- One of two folding blades on a rotor that turns clockwise, seen from above.
- Datum: the blade's pivot axis, 40 mm from the rotor shaft; x towards the tip.
- The pivot is a bronze bush, 16 mm outside and 13 mm high, with a knurl. The root lies between two washers 13 mm apart.
- The blade swings 103° each way. Hub spacers of 10 mm diameter stand at x = −30, y = ±16.
- The next rotor's circle limits the tip to x = 615.
- Thrust is 130 N at most, and 64 N in a loaded hover. Speed reaches 3,080 rpm.
- Sun, pesticide mist, grit and crop strikes.
- Yearly need: 80,000.

A long blade saves hover power, so the tip goes to x = 595, which leaves 20 mm to the limit. The chord grows to 96 mm at x = 140 and falls to 16 mm at the tip. Pitch falls from 20° to 7°, because the outer part moves faster.

I mould it in PA6-GF30 over the bush; at this volume a laid-up blade would take too much hand work. The parting follows the camber line, so that both skins release.

The pull at full speed is about 6 kN, an estimate to be tested. Under the bush it gives 6,000 / (16 × 13) = 29 MPa. The root is 42 mm wide with 20 mm corner radii round the pivot, and the spacers' faces are 29 mm away, so it swings freely until, just past 103°, the root's outer corner meets a spacer.

A solid 13 mm root would sink and hold voids. Grooves from both faces leave a 3.6 mm web, and they run round the bush along the pull instead of across it.

CAD program (CadQuery, mm):

```python
"""Blade CW."""

import math
import cadquery as cq

PROPELLER_D = 1270
SIDES = (1, -1)
BLADE_ROOT_T = 13
BLADE_ROOT_R = 21
BLADE_ROOT_END = 25
BLADE_PIVOT = 40
BLADE_BUSH_D = 16
BLADE_ROWS = [(16, 35, 6.2, 0, 0), (34, 44, 6.5, 3, 0), (60, 59, 6.5, 13, 1), (95, 81, 6, 20, 3), (140, 96, 6, 20, 4), (200, 94, 5.5, 17, 4), (280, 84, 5, 14, 3),
              (370, 71, 4.5, 11, 2), (460, 57, 3.6, 9, 2), (530, 45, 3, 8, 4), (572, 33, 2.4, 7, 8), (PROPELLER_D / 2 - BLADE_PIVOT, 16, 1.8, 7, 14)]


def sin(angle):
    return math.sin(math.radians(angle))


def cos(angle):
    return math.cos(math.radians(angle))


def outline(*corners):
    """A polygon; a third number rounds that corner."""
    points = [corner[:2] for corner in corners]
    sketch = cq.Sketch().polygon(points + points[:1])
    for x, y, radius in (corner for corner in corners if len(corner) == 3):
        sketch = sketch.reset().vertices(cq.selectors.NearestToPointSelector((x, y, 0))).fillet(radius)
    return sketch.reset()


def pad(sketch, start, end, draft=0):
    """Extrudes a sketch from one height to another; with draft it narrows on the way."""
    return cq.Workplane("XY", origin=(0, 0, start)).placeSketch(sketch).extrude(end - start, taper=draft)


def blade_section(row, hand):
    """Upper side, camber line and lower side of a blade's section, each from the leading edge on."""
    x, chord, thick, pitch, sweep_back = row
    lines = []
    for side in (1, 0, -1):
        line = []
        for t in (0, 0.03, 0.1, 0.22, 0.4, 0.6, 0.8, 1):
            half = 0.45 + (thick / 2 - 0.45) * 2.6 * math.sqrt(t) * (1 - t)
            u, v = chord * (0.5 - t), 0.008 * pitch * chord * t * (1 - t) + side * half
            line.append(cq.Vector(x, hand * (u * cos(pitch) - sweep_back), u * sin(pitch) + v))
        lines.append(line)
    return lines


hand = -1

r, sections = BLADE_ROOT_R, []
for row in BLADE_ROWS:
    top, _, bottom = blade_section(row, hand)
    sides = [cq.Edge.makeSpline(line, parameters=list(range(len(line)))) for line in (top, bottom[::-1])]
    sections.append(cq.Wire.assembleEdges([sides[0], cq.Edge.makeLine(top[-1], bottom[-1]), sides[1], cq.Edge.makeLine(bottom[0], top[0])]))

grooves = [outline((22, 17.6, 0.9), (-16.2, 16, 15), (-16.2, -16, 15), (22, -17.6, 0.9),
                   (22, -14.8, 0.9), (6, -11.8), (-11.8, -11.8, 11), (-11.8, 11.8, 11), (6, 11.8), (22, 14.8, 0.9))]
for s in SIDES:
    grooves.append(outline((11.4, s * 1.8, 1), (BLADE_ROOT_END - 2, s * 1.8, 1), (BLADE_ROOT_END - 2, s * 12, 1), (7, s * 8.4, 1)))

wing = cq.Workplane(obj=cq.Solid.makeLoft(sections))
root = outline((-r, -r, r - 1), (BLADE_ROOT_END, -r, 6), (BLADE_ROOT_END, r, 6), (-r, r, r - 1))
for s in SIDES:
    wing = wing.union(pad(root, 0, s * BLADE_ROOT_T / 2, 2))
for s in SIDES:  # the coring follows the pull round the bush, and cuts across it nowhere
    for groove in grooves:
        wing = wing.cut(pad(groove, s * BLADE_ROOT_T / 2, s * 1.8, 2))
wing = wing.cut(cq.Workplane("XY").circle(BLADE_BUSH_D / 2).extrude(BLADE_ROOT_T, both=True))

result = wing
```
